One of two side plates of a robot forearm, on the side away from the reducer.

Datum: elbow axis, x to the wrist, z = 0 at the inner face.

- Elbow bearing, outside 52 mm, with a snap ring inside the plate.
- Wrist bearing at (300, 0), outside 24 mm, flange inside.
- 12 mm spacers at (98, 62), (319, −32.9) and (293.4, 37.4), ending at z = 2; M5 threads.
- Skin screws M4 at (77, 61), (74, 13), (253, −1).
- A 17 mm pulley hub at (198.1, 21.7) shifts 2 mm each way along 168°.
- 8 mm elbow stop pins at radius 47 mm, up to z = 3, meet the plate at 173.7° and 198.3°. A sensor at that radius needs an edge at 179°.
- The plate swings in a slit from z = −1 to 5.
- Peak stop torque 18 N·m.
- 60 a year.

The slit leaves room for a 4 mm plate with 1 mm on each side. I cut it by laser from aluminium, then bore both bearing seats and all spacer seats in one set-up. The 12 mm seats are 2 mm deep, so the spacers line this plate up with its partner and the wrist's bearings stay true.

Both bearings press into through bores, with snap ring and flange against the inner face. A 7 mm rim surrounds the elbow's bearing.

Behind the elbow, a tail with an R6 nose at radius 47 mm and 186° runs between the two stop pins, and its edge also trips the sensor. At 18 N·m a pin pushes with about 385 N. At the tail's 12.2 mm neck, 9 mm away, this gives 385 × 9 / 99 = 35 MPa.

A slot 19 mm wide lets the pulley's hub shift with its belt. An 80 × 24 mm window takes out 19 g.

The part in FreeCAD (millimetres):

```python
"""Forearm idle plate."""

import math
import FreeCAD as App
import Part
from FreeCAD import Vector


def polar(radius, angle, about=(0, 0)):
    return (about[0] + radius * math.cos(math.radians(angle)), about[1] + radius * math.sin(math.radians(angle)))


FORE_LENGTH = 300
WRIST = (FORE_LENGTH, 0)
FORE_SCREWS = {(77, 61): 20, (74, 13): 16, (253, -1): 12}
CLEAR = {3: 3.4, 4: 4.5, 5: 5.5}
BEARINGS = {"698": (8, 19, 6), "6900": (10, 22, 6), "F6802": (15, 24, 5), "6803": (17, 26, 5), "6808": (40, 52, 7), "6808NR": (40, 52, 7), "RB6013": (60, 90, 13)}
LEAD_IN = 0.5
SEAT_GRIP = 0.01  # interference of a pressed outer ring: N7
TAKE_UP = 2  # the pulley's hub shifts this far each way: inward to take its belt, outward to tension it
CENTRE = [(0, 0)]
SPACER_D = 12
LINK_T = 4
WRIST_STOPS = [polar(38, angle) for angle in (-60, 100)]  # two of the spacers also stop the wrist's swing
FORE_SPACERS, SPACER_SEAT, SPACER_LOBE = [(98, 62)] + [(FORE_LENGTH + x, y) for x, y in WRIST_STOPS], 2, 9
WRIST_SWITCH_AT = polar(30, 73, WRIST)
FORE_OUTLINE = [(0, 0, 33), (56, -11, -15), (135, -46, -60), (165, -87, -100), (*FORE_SPACERS[1], SPACER_LOBE), (*WRIST_SWITCH_AT, 7), (*FORE_SPACERS[2], SPACER_LOBE), (268, 87, -40), (*FORE_SPACERS[0], SPACER_LOBE), (77, 61, 7), (75, 35.5, -6)]
FORE_TAIL = [(*polar(reach, 186 + aside), r) for reach, aside, r in ((39, -15, -4), (47, 0, 6), (39, 15, -4))] + [(0, 0, 33)]  # meets the elbow's stops and its switch
FORE_WINDOW = (137, 37, 80, 24)
WRIST_BELT_WAY = 168
WORM_OUTPUT = polar(104.2, WRIST_BELT_WAY, WRIST)  # a 330 mm belt from the wrist


def around(circles):
    """The outline that runs anticlockwise round circles (x, y, r) and along their tangents; a negative r is a hollow."""
    spans = []
    for (xa, ya, ra), (xb, yb, rb) in zip(circles, circles[1:] + circles[:1]):
        side = math.degrees(math.atan2(yb - ya, xb - xa) - math.acos((ra - rb) / math.hypot(xb - xa, yb - ya)))
        spans.append((side, Vector(*polar(ra, side, (xa, ya)), 0), Vector(*polar(rb, side, (xb, yb)), 0)))
    edges = []
    for (x, y, r), (side, start, end), (next_side, onward, _) in zip(circles[1:] + circles[:1], spans, spans[1:] + spans[:1]):
        sweep = (next_side - side) % math.copysign(360, r)  # clockwise round a hollow
        middle = Vector(*polar(r, side + sweep / 2, (x, y)), 0)
        edges.append(Part.LineSegment(start, end).toShape())
        edges.append(Part.Arc(end, middle, onward).toShape())
    return Part.Face(Part.Wire(edges))


def holes(points, diameter, height):
    return [Part.makeCylinder(diameter / 2, height, Vector(*point, 0)) for point in points]


def seat(spot, diameter, depth):
    """A bore from its mouth to its floor, with a lead-in."""
    radius = diameter / 2
    lead_in = Part.makeCone(radius + LEAD_IN, radius, LEAD_IN, Vector(*spot, 0))
    bore = Part.makeCylinder(radius, depth - LEAD_IN, Vector(*spot, LEAD_IN))
    return lead_in.fuse(bore)


def slot(spot, travel, width, way=0):
    """A slot whose end centres lie travel apart."""
    x, r = travel / 2, width / 2
    outline = Part.Wire([
        Part.LineSegment(Vector(-x, -r, 0), Vector(x, -r, 0)).toShape(),
        Part.Arc(Vector(x, -r, 0), Vector(x + r, 0, 0), Vector(x, r, 0)).toShape(),
        Part.LineSegment(Vector(x, r, 0), Vector(-x, r, 0)).toShape(),
        Part.Arc(Vector(-x, r, 0), Vector(-x - r, 0, 0), Vector(-x, -r, 0)).toShape(),
    ])
    opening = Part.Face(outline).extrude(Vector(0, 0, LINK_T))
    opening.Placement = App.Placement(Vector(*spot, 0), App.Rotation(Vector(0, 0, 1), way))
    return opening


def housed(name):
    """Diameter and depth of a bearing's seat."""
    return BEARINGS[name][1] - SEAT_GRIP, BEARINGS[name][2]


def forearm_plate(outline, window):
    plate = around(outline).extrude(Vector(0, 0, LINK_T))
    x, y, length, width = window
    plate = plate.cut(slot((x, y), length - width, width))
    for hole in holes(FORE_SPACERS, CLEAR[5], LINK_T):
        plate = plate.cut(hole)
    for spot in FORE_SPACERS:
        plate = plate.cut(seat(spot, SPACER_D, SPACER_SEAT))
    for hole in holes(FORE_SCREWS, 4, LINK_T):
        plate = plate.cut(hole)
    return plate


plate = forearm_plate(FORE_OUTLINE[1:] + FORE_OUTLINE[:1] + FORE_TAIL, FORE_WINDOW)
plate = plate.cut(seat(CENTRE[0], housed("6808NR")[0], LINK_T))
plate = plate.cut(seat(WRIST, housed("F6802")[0], LINK_T))
plate = plate.cut(slot(WORM_OUTPUT, 2 * TAKE_UP, 19, WRIST_BELT_WAY))

result = plate
Part.show(result)
```
